This is the bottom bar of the glazed door on a claw crane, 400 a year. The door frame is 691 mm wide.

Measure from the frame's lower edge and front face. The pane is 4 mm tempered glass, 634 mm wide and 4.8 kg. Its lower edge is 28.5 mm up and its front face about 2 mm back. The side bars are 36 mm wide and 20 mm deep, with ends cut at 45 degrees. At each corner a bought cleat enters the bar, with a leg 23.7 x 16.7 mm that reaches 55 mm from the corner. It sits 1.65 mm in from the lower edge and from the front face, and needs 0.15 mm for glue all round.

A finger pull is held by two 2.9 mm tapping screws, 26 mm apart. They are centred 163 mm from the left end and 9 mm up. The claw can pass 30 mm behind the front face, so stay clear of it. Players lean on the door.

A bar with a glass groove and a closed chamber for the cleats is a natural extrusion, in 6063-T6. I saw it to 691 mm with 45 degree ends to meet the side bars, then drill and coat it.

The section is 36 x 20 mm, like the bars it joins, and stays 10 mm clear of the claw. Walls of 1.5 mm leave a chamber of 24 x 17 mm, which gives the cleat its 0.15 mm glue line on every side. A second small chamber behind the groove saves metal and keeps the back wall supported.

The groove is 4.4 mm wide for the 4 mm glass, which leaves room for adhesive, behind a front lip of 2 mm. Its floor is 27 mm up, so the pane has 1.5 mm under it and is held over 7.5 mm. The pull's screws cut their own threads in two 2.2 mm holes through the front wall.

The part in CadQuery (millimetres):

```python
"""Door foot."""

import cadquery as cq

PILOT = {2.9: 2.2, 3.5: 2.7}  # for tapping screws

HALF = 395
JAMB_W = 20
STILE = 25
OPENING = HALF - STILE - JAMB_W  # half the width between the jambs
HINGE_R = 3.5
DOOR_LEFT = 2 - OPENING
DOOR_RIGHT = OPENING - 2 * HINGE_R
DOOR_W, DOOR_X = DOOR_RIGHT - DOOR_LEFT, (DOOR_RIGHT + DOOR_LEFT) / 2
BAR_W = 36
BAR_D = 20
BAR_WALL = 1.5
GROOVE_FLOOR = 27
GROOVE_LIP = 2
GROOVE_W = 4.4
BAR_OUTLINE = [(0, 0), (0, -BAR_D), (BAR_W, -BAR_D), (BAR_W, -GROOVE_LIP - GROOVE_W), (GROOVE_FLOOR, -GROOVE_LIP - GROOVE_W), (GROOVE_FLOOR, -GROOVE_LIP), (BAR_W, -GROOVE_LIP), (BAR_W, 0)]
BAR_VOIDS = [[(a, BAR_WALL - BAR_D), (b, BAR_WALL - BAR_D), (b, top), (a, top)]
             for a, b, top in ((BAR_WALL, GROOVE_FLOOR - BAR_WALL, -BAR_WALL), (GROOVE_FLOOR, BAR_W - BAR_WALL, -GROOVE_LIP - GROOVE_W - BAR_WALL))]
PULL_X = -185
PULL_Z = 9
PULL_SCREWS = (-13, 13)


def drill(body, d, places, reach):
    """Holes along Z of each place, reach to either side of it."""
    return body.cut(cq.Workplane("XY").pushPoints(places).circle(d / 2).extrude(reach, both=True))


def door_bar(length):
    """Extruded, along X, with its outer edge on y = 0 and its face on z = 0; mitred."""
    profile = cq.Workplane("YZ").polyline(BAR_OUTLINE).close()
    for void in BAR_VOIDS:
        profile = profile.polyline(void).close()
    mitre = (
        cq.Workplane("XY")
        .polyline([(-length / 2 - 1, -1), (length / 2 + 1, -1), (0, length / 2)])
        .close()
        .extrude(BAR_D + 1, both=True)
    )
    return profile.extrude(length / 2, both=True).intersect(mitre)


bar = door_bar(DOOR_W)
bar = drill(bar, PILOT[2.9], [(PULL_X - DOOR_X + x, PULL_Z) for x in PULL_SCREWS], 2)

result = bar
```
